Our robot navigates with a laser scanner that looks out through a slit between two covers. Please design the stand that holds the scanner at the right height on the chassis plate.

Take the plate's top and the scanner's centre as datum. The slit runs from 46 to 71 mm above the plate, and the beam leaves the scanner 43 mm above its own base. That base is 50 × 50, with four M3 threads in its underside on a 36 mm square. The scanner weighs 160 g. The plate has four M4 threads at (±52, ±16).

A screw head 10.5 mm across stands on the plate 36 mm in front of the centre, and other hardware begins 80 mm to each side. The scanner can be fitted to the stand on the bench. Count on 300 a year, indoors, with the jolts of small door sills.

The middle of the slit is 58.5 mm up and the beam is 43 above the base, so the stand should be 15.5 high. I make it 16, which puts the beam at 59.

A hat-shaped bracket in 2 mm steel sheet does it with four bends. It is laser cut, bent and zinc plated. For 160 g that is ample, and two legs keep the scanner from nodding as a single bent arm would.

The top is 80 mm wide over the legs, so the scanner's base lies flat between the bends. Its screws come up from below through 3.4 mm holes, before the stand goes onto the plate. The feet reach out to 60 mm each side and take M4 screws through 4.5 mm holes, clear of the scanner, so a driver comes straight down on them.

The strip is 52 mm deep. That carries the whole base and stays about 5 mm behind the screw head in front.

CAD program (CadQuery, mm):

```python
"""Laser seat."""

import cadquery as cq

CLEAR = {3: 3.4, 4: 4.5, 5: 5.5, 6: 6.6}  # clearance holes; a tapped hole is drawn at its thread's diameter
SIDES = (1, -1)


def corners(x, y, about=(0, 0)):
    return [(about[0] + i * x, about[1] + j * y) for j in (-1, 1) for i in SIDES]


THIN_SHEET = 2
LASER_SCREWS = 18
SEAT_H = 16
SEAT_W = 52
SEAT_SCREWS = (52, 16)
UNDERSIDE = [(-60, 0), (-38, 0), (-38, SEAT_H - THIN_SHEET), (38, SEAT_H - THIN_SHEET), (38, 0), (60, 0)]
UPPER_SIDE = [(60, THIN_SHEET), (40, THIN_SHEET), (40, SEAT_H), (-40, SEAT_H), (-40, THIN_SHEET), (-60, THIN_SHEET)]
INSIDE_BENDS = [(40, THIN_SHEET), (38, SEAT_H - THIN_SHEET)]
OUTSIDE_BENDS = [(38, 0), (40, SEAT_H)]


def bend_edges(places):
    """Picks the edges at these distances from the middle and heights, on both sides."""
    return lambda e: (round(abs(e.Center().x)), round(e.Center().z)) in places


# the inside radius is one thickness
seat = (
    cq.Workplane("XZ")
    .polyline(UNDERSIDE + UPPER_SIDE)
    .close()
    .extrude(SEAT_W / 2, both=True)
    .edges("|Y")
    .filter(bend_edges(INSIDE_BENDS))
    .fillet(THIN_SHEET)
    .edges("|Y")
    .filter(bend_edges(OUTSIDE_BENDS))
    .fillet(2 * THIN_SHEET)
)

screw_holes = (
    cq.Workplane("XY", origin=(0, 0, -1))
    .pushPoints(corners(*SEAT_SCREWS))
    .circle(CLEAR[4] / 2)
    .extrude(SEAT_H + 2)
)
laser_holes = (
    cq.Workplane("XY", origin=(0, 0, -1))
    .pushPoints(corners(LASER_SCREWS, LASER_SCREWS))
    .circle(CLEAR[3] / 2)
    .extrude(SEAT_H + 2)
)

result = seat.cut(screw_holes).cut(laser_holes)
```
